For a reusable laboratory syringe, design the needle itself. The inlets it enters are made for 25 gauge, 0.5 mm outside.

It is soldered into a steel hub. The hub's hole is 0.6 mm across and 3 mm deep from the nose, and ends in a drill cone with a 0.4 mm passage beyond. Taking the nose as datum, the point must reach at least 35 mm out, and 50 mm at most.

It pierces rubber septa again and again without cutting out plugs. That takes up to 3 N along the needle, and it must not buckle. The pull on the joint is 22 N. Through it 500 µL of water has to be drawn in 5 s by suction alone, with a good margin below 1 bar. It touches water, alcohols, acetonitrile and hexane. 3,000 a year.

Flow and buckling pull against each other here, since the outside is fixed at 0.5 mm. A 0.3 mm bore draws 100 µL/s of water through 42 mm at about 0.2 bar. A 0.15 mm bore would need 16 times that, which suction can't give.

With 0.1 mm of wall and the point held in the rubber, 39 mm of free length buckles at 20.2 × 515 / 39² = 6.8 N, twice the load. At 60 mm it would fail at 2.9 N. If the point skids before it enters, the needle bends at about 0.8 N, so it must be set down square.

The material is hard-drawn 304 tube, cut to 42 mm: 39 exposed and 3 in the hub, where 4.7 mm² of solder carries 22 N at 4.7 MPa.

The point is ground as a lancet. One long bevel at 12° to the axis and two side facets at 16° give a sharp tip that slits the rubber.

The model, in CadQuery:

```python
"""Needle tube, point up. Its inner end is at z = 0, and the hub's nose, the brief's datum, at z = 3."""

from math import cos, radians, sin, tan
import cadquery as cq

NEEDLE_D, NEEDLE_BORE, NEEDLE_OUT = 0.5, 0.3, 39  # 25 gauge, thin wall
NEEDLE_SEAT = 3
BEVELS = ((12, 0), (16, -60), (16, 60))  # lancet point: slope, and turn about the tube
NEEDLE_L = NEEDLE_SEAT + NEEDLE_OUT
FACETS = [
    cq.Plane(
        origin=(NEEDLE_D / 2 - 0.01, 0, NEEDLE_L),
        normal=(-cos(radians(turn)), -sin(radians(turn)), tan(radians(slope))),
    )
    for slope, turn in BEVELS
]

tube = cq.Workplane("XY").circle(NEEDLE_D / 2).circle(NEEDLE_BORE / 2).extrude(NEEDLE_L)
for facet in FACETS:
    tube = tube.cut(cq.Workplane(facet).rect(10, 10).extrude(2))

result = tube
```
